We need the hub that joins a bonded rubber tyre to a sewer crawler's axle. Six go on each machine, so 600 a year.

All stations are in mm from the machine's middle plane, outward. The axle is 15 round and ends in an 11.96 square from 119.5 to 128, whose corners stay round at 15 across, with an M6 thread in its end. The tyre is 137 outside; its bore is 100 from 101 to 131.5, then 105 to 134. A fixed bearing carrier reaches in from the machine: 65 across up to 97, then 40 across up to 118. A V-ring for a 28 shaft turns with the hub and rubs on the carrier's end face at 118; when fitted it reaches from 118 to 124.

One wheel may have to pass 14 N m and carry 150 N. Nothing may stand out past 140. Sewage and grit get everywhere, and crews change wheels on site.

The bearing carrier stands well inside the wheel, so the hub is a cup: a 3 mm rim, a web on the outside and a boss in the middle. It is turned from 6061-T6, then slotted and fluted on the mill.

The boss is 28 across for the V-ring and starts at 119.5, level with the ring's body. A 12.04 square hole takes the torque. Its 2 mm floor seats on the axle's end, and one M6 screw in a 14 counterbore holds the wheel, so it changes with one key. The screw's head ends at 136.

A 105 shoulder outside the 100 rim gives the tyre a stop and more area to bond to. Five slots run right through the web, so the hollow can be hosed out from outside. On the machine it drains over the rim's open back, not through the slots: they end 23.5 from the axis, and the rim's bore lies at 47. A shallow flute leads outward from each. Under the flutes the web is still 2.6 thick; 14 N m at the boss puts only about 4 MPa of shear in it.

The part in FreeCAD (millimetres):

```python
"""Wheel hub."""

import math
import FreeCAD as App
import Part
from FreeCAD import Vector

SQUARE_HOLE = 12.04
AXLE_END = 128
HUB_FACE, HUB_D, RIM_D, HUB_SEAT = 135, 105, 100, 130
HUB_SLOTS, HUB_SLOT_R, HUB_SLOT, RIM_BACK = 5, 19, (9, 5), 103
HUB_FLUTE, FLUTE_FLOOR = [(11.5, -6.5, 3.3), (42, -6.5, 3.3), (42, 6.5, 3.3), (11.5, 6.5, 3.3)], 131.6  # a shallow flute runs out from each slot
HUB = [(3.3, 119.5), (13.5, 119.5), (14, 120), (14, 129), (47, 129), (47, RIM_BACK), (RIM_D / 2 - 0.5, RIM_BACK), (RIM_D / 2, RIM_BACK + 0.5), (RIM_D / 2, 131.5), (HUB_D / 2, 131.5),
       (HUB_D / 2, HUB_FACE - 1), (HUB_D / 2 - 1, HUB_FACE), (49.5, HUB_FACE), (45, 132.3, 7), (11, HUB_FACE), (7, HUB_FACE), (7, HUB_SEAT), (3.3, HUB_SEAT)]
Z = Vector(0, 0, 1)


def outline(points):
    """A closed wire through corners (u, v) or (u, v, radius)."""
    corners = []
    for before, here, after in zip(points[-1:] + points[:-1], points, points[1:] + points[:1]):
        p, radius = Vector(here[0], here[1], 0), here[2] if len(here) > 2 else 0
        if not radius:
            corners.append((p, None, p))
            continue
        a = (Vector(before[0], before[1], 0) - p).normalize()
        b = (Vector(after[0], after[1], 0) - p).normalize()
        half = a.getAngle(b) / 2
        run = radius / math.tan(half)
        corners.append((p + a * run, p + (a + b).normalize() * (radius / math.sin(half) - radius), p + b * run))
    edges = []
    for (start, middle, end), following in zip(corners, corners[1:] + corners[:1]):
        if middle is not None:
            edges.append(Part.Arc(start, middle, end).toShape())
        edges.append(Part.LineSegment(end, following[0]).toShape())
    return Part.Wire(edges)


def box(u0, u1, v0, v1, radius=0):
    return [(u0, v0, radius), (u1, v0, radius), (u1, v1, radius), (u0, v1, radius)]


def slot(x, length, width):
    """A closed wire round a slot along X, centred at x."""
    r = width / 2
    x0, x1 = x - length / 2 + r, x + length / 2 - r
    return Part.Wire([
        Part.LineSegment(Vector(x0, -r, 0), Vector(x1, -r, 0)).toShape(),
        Part.Arc(Vector(x1, -r, 0), Vector(x1 + r, 0, 0), Vector(x1, r, 0)).toShape(),
        Part.LineSegment(Vector(x1, r, 0), Vector(x0, r, 0)).toShape(),
        Part.Arc(Vector(x0, r, 0), Vector(x0 - r, 0, 0), Vector(x0, -r, 0)).toShape(),
    ])


def prism(wire, start, end):
    """Extrudes a wire's face along Z from one station to another."""
    face = Part.Face(wire)
    face.translate(Z * start)
    return face.extrude(Z * (end - start))


def turned(profile):
    """Revolves corners (radius, station)."""
    face = Part.Face(outline(profile))
    face.rotate(Vector(0, 0, 0), Vector(1, 0, 0), 90)
    return face.revolve(Vector(0, 0, 0), Z, 360)


def square_hole(radius=0):
    return box(-SQUARE_HOLE / 2, SQUARE_HOLE / 2, -SQUARE_HOLE / 2, SQUARE_HOLE / 2, radius)


def polar(shape, count):
    return [shape.rotated(Vector(0, 0, 0), Z, i * 360 / count) for i in range(count)]


hub = turned(HUB)
hub = hub.cut(prism(outline(square_hole(1.7)), HUB[0][1], AXLE_END))
for tool in polar(prism(slot(HUB_SLOT_R, *HUB_SLOT), HUB_FACE, HUB_FACE - 6), HUB_SLOTS):
    hub = hub.cut(tool)
for tool in polar(prism(outline(HUB_FLUTE), FLUTE_FLOOR, HUB_FACE), HUB_SLOTS):
    hub = hub.cut(tool)

result = hub.removeSplitter()
Part.show(result)
```
